Two long members and two cross members of the same section form the 900 x 450 mm welded frame under a welding positioner; design the long one. Measured from its middle, steel floor pads 75 mm wide sit below it at ±390 mm, a pedestal above it at 365 mm brings up to 7,700 N up or down when the tilt drive peaks, and a 15 mm plate lies on top. At ±247 mm, 25 mm inside the frame's outer edge, M12 eyebolts reach 5.5 mm below that plate, and M12 tie bolts pass upright through the frame there while it is machined; the yearly need is 240.

Square tube gives flat faces for plate and pads and resists twist, so the beam is 60 x 60 x 4 mm in S235, sawn 900 mm long with mitred ends that close the frame's corners. The pedestal stands only 25 mm from the pad's centre, so bending stays small: about 157 N·m at the eyebolts' holes, or 13 MPa. What the section buys is stiffness. Two 16 mm holes go through both walls at ±247 mm. They lie 5 mm outward of the centreline, under the eyebolts, and give room to their tips and to the tie bolts.

The part in CadQuery (millimetres):

```python
"""Base beam."""

import cadquery as cq

size, wall = 60, 4
long, deep = 900, 450
eyes = (494, 400)
eye_room = 16


def square_tube(size, wall, long):
    inner = size - 2 * wall
    bore = cq.Workplane("XY").box(long, inner, inner).edges("|X").fillet(0.5 * wall)
    return cq.Workplane("XY").box(long, size, size).edges("|X").fillet(1.5 * wall).cut(bore)


def mitred_tube(size, wall, long):
    """Along x, with its long side toward -y."""
    middle = (long - size) / 2
    mitres = (
        cq.Workplane("XY")
        .polyline([
            (-middle - size, -size),
            (middle + size, -size),
            (middle - size, size),
            (-middle + size, size),
        ])
        .close()
        .extrude(size, both=True)
    )
    return square_tube(size, wall, long + size).intersect(mitres)


eye_y = (deep - size - eyes[1]) / 2
holes = (  # for the eyebolts' tips, and the tie screws on the mill
    cq.Workplane("XY")
    .pushPoints([(-eyes[0] / 2, eye_y), (eyes[0] / 2, eye_y)])
    .circle(eye_room / 2)
    .extrude(size, both=True)
)

result = mitred_tube(size, wall, long).cut(holes)
```
